- A thumb rolls this wheel to shift a paper guide finely, 16 mm in all.
- Datum: outer face of the paper recess's wall, on the wheel's axis; distances run outward.
- It drives an acetal plunger, M8 x 1.25, which can't turn. Axial load about 6 N.
- A cheek of the housing at 16.2 mm and the wall at 0 keep the wheel in place along its axis.
- A steel frame plate stands from 5.7 to 7.7 mm, with a 12.2 mm saddle round the axis, open at the top.
- The wheel shows through a slot in the housing, centred at 11.7 mm and 5.3 mm wide at its narrowest. The housing's sloping face passes 20.3 mm from the axis. Slot and front wall leave room for a radius of 25 mm.
- Two a machine: 8,000 a year.

The wheel is the nut itself, which saves a separate one. It is moulded in ABS, and the M8 thread is cut afterwards.

The hub is 16 mm long, two thread diameters, and fills the space between wall and cheek with 0.08 mm of play at each end. So the wheel stays put and the plunger moves, 1.25 mm a turn. The hub is 11.4 mm across, to turn in the 12.2 mm saddle.

At 48 mm diameter the rim stands 3.7 mm proud of the housing, enough for a thumb, and stays 1 mm inside the room. The rim is 5 mm wide, for the 5.3 mm slot, and runs 1.5 mm from the frame plate. It has 68 serrations, 0.7 mm deep.

Both faces are sunk by 0.75 mm, which leaves a 3.5 mm web and avoids a thick disc that would sink as it cools.

The model, in CadQuery:

```python
"""Lower thumbwheel."""

from math import cos, radians, sin, tan
import cadquery as cq

WALL = 2.5
DRAFT = 1
LEAN = tan(radians(DRAFT))
TRACK_DEPTH = 1.8
PLUNGER_D = 8
WHEEL_T, SERRATION = 5, 0.7
WHEEL_WEB = 3.5
WHEEL_HUB_D = 11.4
NUT_L = 16
THRUST_PLAY = 0.08

half = 119.5  # to the side wall of the recess
axis = 9.5  # plunger above the table
wheel = 131.5  # inner face of the wheel's rim; this and half count from the middle of the recess
wheel_d = 48
serrations = 68
hub_l = round(wheel - half - WALL - (TRACK_DEPTH + axis + WHEEL_HUB_D / 2) * LEAN - THRUST_PLAY, 2)


def step(centre, distance, angle):
    return centre[0] + distance * cos(radians(angle)), centre[1] + distance * sin(radians(angle))


def turned(points):
    """A profile of (radius, z) revolved about Z."""
    return cq.Workplane("XZ").polyline(points).close().revolve(360, (0, 0), (0, 1))


def make_thumbwheel(wheel_d, serrations, hub_l, bore=PLUNGER_D):
    """The nut of its plunger. Origin: on the inner face of its rim, 9.2 mm outward of the brief's datum, with Z outward."""
    r, hub, end, sunk = wheel_d / 2, WHEEL_HUB_D / 2, NUT_L - hub_l, (WHEEL_T - WHEEL_WEB) / 2
    rim = [step((0, 0), r - SERRATION * (k % 2), k * 180 / serrations) for k in range(2 * serrations)]
    p = cq.Workplane("XY").polyline(rim).close().extrude(WHEEL_T)
    for face, way in ((0, 1), (WHEEL_T, -1)):  # cored from both sides
        p = p.cut(turned([(0, face), (r - 2.7, face), (r - 2.9, face + way * sunk), (0, face + way * sunk)]))
    p = p.union(turned([(0, -hub_l), (hub - 0.15, -hub_l), (hub, WHEEL_T / 2), (hub - 0.1, end), (0, end)]))
    return p.cut(cq.Workplane("XY", origin=(0, 0, -hub_l)).circle(bore / 2).extrude(NUT_L))


result = make_thumbwheel(wheel_d, serrations, hub_l)
```
